A visible band closes the underside of a robot's tower, above a shorter waist. Datum: robot centre at floor level; y to the rear (mm).

- Outline at the top, z 274: 414 × 480, corner radius 72, flush with the panels above.
- Hangs from a deck, underside z 270: 4.2 tapping screws from above at (±150, -185), (±150, 197).
- Two beams, 336 wide, pass through from y -115.5 to 43.5. Waist covers meet the underside at z 238, y -120 to 48.
- A scanner behind the waist reaches z 233.
- Left side: three USB sockets, 8.4 × 17.4, at y -53, -19, 15, z 256; their housing sits at z 249 on 2.9 screws at (-188, -71), (-188, 33). A 16 mm push button at y 84, z 255, needs a flat seat at x -204.8.
- Liquid dripping in near y -226 must leave at the front, away from the waist.
- Indoors, wiped; 2,400 a year.

The band is curved, visible and full of seats, and 2,400 a year carry a mould. It is painted ABS with 3 mm walls and 1 degree of draft. A slide forms the ports on the left.

The underside has two levels. Behind the waist it lies at 238 mm, which clears the scanner by 5 mm. In front it steps up to 251 mm. An opening of 342 × 162 mm lets the beams through.

Four tapered bosses rise to the deck and take its screws, so no fastener shows. Two smaller ones carry the USB housing at its height. The push button gets a flat, round seat sunk into the bulging side.

For the drips, a rib 13 mm high runs across at y -205, between the leak and the waist. Liquid collects in front of it and leaves through two 6 mm holes at the front. The rib's foot is rounded by 0.8 mm.

The model, in CadQuery:

```python
"""Sill tray."""

import math
import cadquery as cq

SIDES = (1, -1)  # right, left
FAR = 400  # beyond the outline on every side
CORNER_X, CORNER_Y, CORNER_R = 130, 166, 72
SIDE_BULGE, END_BULGE = 5, 2
HALF_W = CORNER_X + CORNER_R + SIDE_BULGE
HALF_D = CORNER_Y + CORNER_R + END_BULGE
WALL = 3  # of all mouldings
DRAFT = 1  # on walls
RIM_DRAFT = 0.6  # on rims, ledges and ribs
RIM_SLOPE = math.tan(math.radians(RIM_DRAFT))
INSIDE_R, ROOT_R = WALL / 2, 0.8  # where walls meet; at the foot of the drip rib
WAIST_FRONT, WAIST_REAR, WAIST_Z = -120, 48, 238
SILL_FRONT_Z, SILL_Z, SILL_R = 251, 274, 4
PORT_Y, PORT_Z, PORT_SIZE, PORT_PITCH = -19, 256, (9, 18), 34
PORT_SCREW_X, PORT_SCREW_PITCH, PORT_SEAT_Z = -188, 104, 249
POWER_Y, POWER_Z, POWER_D, POWER_SEAT_X = 84, 255, 16, 204.8
SILL_BOSSES = [(s * 150, y) for y in (-185, 197) for s in SIDES]
DAM_Y, DAM_H, WEEP_D, WEEP_HOLES = -205, 13, 6, [(s * 110, -220) for s in SIDES]  # the gutter in the sill's front
BEAM_L = 336
DECK_T = 4
PILOT = {2.9: 2.3, 4.2: 3.3}


def plan(inset=0, z=0):
    """The outline, inset, at height z."""
    r = CORNER_R - inset
    w, d = HALF_W - inset, HALF_D - inset
    side, end = 2 * math.atan(SIDE_BULGE / CORNER_Y), math.pi / 2 - 2 * math.atan(END_BULGE / CORNER_X)
    (ax, ay), (mx, my), (bx, by) = [(CORNER_X + r * math.cos(a), CORNER_Y + r * math.sin(a)) for a in (side, math.pi / 4, end)]
    return (
        cq.Workplane("XY", origin=(0, 0, z))
        .moveTo(ax, -ay)
        .threePointArc((w, 0), (ax, ay))
        .threePointArc((mx, my), (bx, by))
        .threePointArc((0, d), (-bx, by))
        .threePointArc((-mx, my), (-ax, ay))
        .threePointArc((-w, 0), (-ax, -ay))
        .threePointArc((-mx, -my), (-bx, -by))
        .threePointArc((0, -d), (bx, -by))
        .threePointArc((mx, -my), (ax, -ay))
        .close()
    )


def prism(inset, z0, z1, taper):
    """The outline, inset, from z0 to z1; it narrows toward z1."""
    narrowed = inset + abs(z1 - z0) * math.tan(math.radians(taper))
    return cq.Workplane(obj=cq.Solid.makeLoft([plan(inset, z0).val(), plan(narrowed, z1).val()], True))


def across(points):
    """A side view (y, z), drawn out over the whole width."""
    return cq.Workplane("YZ").polyline(points).close().extrude(FAR, both=True)


def peg(point, d, length, taper):
    """A boss or hole from point downward; it widens along the way."""
    end_r = d / 2 + length * math.tan(math.radians(taper))
    return cq.Solid.makeCone(d / 2, end_r, length, cq.Vector(point), cq.Vector(0, 0, -1))


def cove(corner, ways, r):
    """Rounds an inside corner that runs across. corner, and the ways in which its two walls leave it, are (y, z)."""
    corner = cq.Vector(corner)
    a, b = [cq.Vector(way).normalized() for way in ways]
    reach = r / math.tan(a.getAngle(b) / 2)
    start, arc_start = corner + a * (2 * r), corner + a * reach
    arc_end, end = corner + b * reach, corner + b * (2 * r)
    back = corner - (a + b) * (r / 5)
    return (
        cq.Workplane("YZ")
        .moveTo(start.x, start.y)
        .lineTo(arc_start.x, arc_start.y)
        .tangentArcPoint((arc_end.x, arc_end.y), relative=False)
        .lineTo(end.x, end.y)
        .lineTo(back.x, back.y)
        .close()
        .extrude(FAR, both=True)
    )


STEP_LEAN = (SILL_FRONT_Z - WAIST_Z) * math.tan(math.radians(DRAFT))


def sill_body(inset, top=SILL_Z):
    """The band under the tower, inset: its underside lies higher in front of the waist than over and behind it."""
    step = WAIST_FRONT + inset
    parts = []
    for z, end in ((SILL_FRONT_Z + inset, -FAR), (WAIST_Z + inset, FAR)):
        half = prism(inset, top, z, DRAFT)
        if end < 0 or inset:
            half = half.faces("<Z").edges().fillet(SILL_R - inset if end < 0 else INSIDE_R)
        parts.append(half.intersect(across([
            (step + STEP_LEAN, WAIST_Z + inset),
            (step - 2 * STEP_LEAN, WAIST_Z + inset + 3 * (SILL_FRONT_Z - WAIST_Z)),
            (end, FAR),
            (end, 0),
        ])))
    rounding = cove((step, SILL_FRONT_Z + inset), ((-1, 0), (STEP_LEAN, WAIST_Z - SILL_FRONT_Z)), INSIDE_R + inset)
    return parts[0].union(parts[1]).union(rounding.intersect(prism(SILL_R + 1, top, WAIST_Z, DRAFT)))


def sill_ports():
    """Openings of the service sockets and the power button, with the button's flat seat."""
    sockets = (
        cq.Workplane("YZ", origin=(-HALF_W - 6, PORT_Y, PORT_Z))
        .rarray(PORT_PITCH, 1, 3, 1)
        .rect(*PORT_SIZE)
        .extrude(12)
    )
    button = cq.Workplane("YZ", origin=(-POWER_SEAT_X + 4, POWER_Y, POWER_Z)).circle((POWER_D + 0.2) / 2).extrude(-12)
    seat = cq.Workplane("YZ", origin=(-POWER_SEAT_X, POWER_Y, POWER_Z)).circle((POWER_D + 3) / 2).extrude(-8)
    return [sockets, button, seat]


PORT_SCREWS = [(PORT_SCREW_X, PORT_Y + s * PORT_SCREW_PITCH / 2) for s in SIDES]


def make_sill_tray():
    deck, gutter, lean = SILL_Z - DECK_T, SILL_FRONT_Z + WALL, DAM_H * RIM_SLOPE

    room = sill_body(WALL)
    rounding = cove((WAIST_FRONT + WALL + STEP_LEAN, WAIST_Z + WALL), ((1, 0), (-STEP_LEAN, SILL_FRONT_Z - WAIST_Z)), INSIDE_R)
    room = room.cut(rounding.intersect(plan(2 * WALL).extrude(FAR)))
    # A dam: liquid that drips in near y -226 stays before it and leaves at the front
    room = room.cut(across([
        (DAM_Y - 1 - lean, gutter - 1),
        (DAM_Y + 1 + lean, gutter - 1),
        (DAM_Y + 1, gutter + DAM_H),
        (DAM_Y - 1, gutter + DAM_H),
    ]))
    for s in SIDES:
        foot = (DAM_Y + s * (1 + lean * DAM_H / (DAM_H + 1)), gutter)
        room = room.cut(cove(foot, ((s, 0), (-s * lean, DAM_H + 1)), ROOT_R))

    tray = sill_body(0).cut(room)
    beam_front, beam_rear = WAIST_FRONT + WALL + 0.3, WAIST_REAR - WALL + 0.5
    tray = tray.cut(
        cq.Workplane("XY", origin=(0, beam_front, WAIST_Z - 1))
        .box(BEAM_L + 6, beam_rear - beam_front, 2 * WALL + 1, centered=(True, False, False))
    )
    for x, y in SILL_BOSSES:
        floor = (SILL_FRONT_Z if y < 0 else WAIST_Z) + WALL
        tray = tray.union(cq.Workplane(obj=peg((x, y, deck), 8.5, deck - floor + 1, RIM_DRAFT)))
        tray = tray.cut(cq.Workplane(obj=peg((x, y, deck), PILOT[4.2] + 0.1, deck - floor, -RIM_DRAFT)))
    for x, y in PORT_SCREWS:
        tray = tray.union(cq.Workplane(obj=peg((x, y, PORT_SEAT_Z), 6, PORT_SEAT_Z - WAIST_Z - 1, RIM_DRAFT)))
        tray = tray.cut(cq.Workplane(obj=peg((x, y, PORT_SEAT_Z), PILOT[2.9] + 0.1, 8, -RIM_DRAFT)))
    tray = tray.cut(
        cq.Workplane("XY", origin=(0, 0, gutter - 1.5 * WALL))
        .pushPoints(WEEP_HOLES)
        .circle(WEEP_D / 2)
        .extrude(3 * WALL)
    )
    for port in sill_ports():
        tray = tray.cut(port)
    return tray


result = make_sill_tray()
```
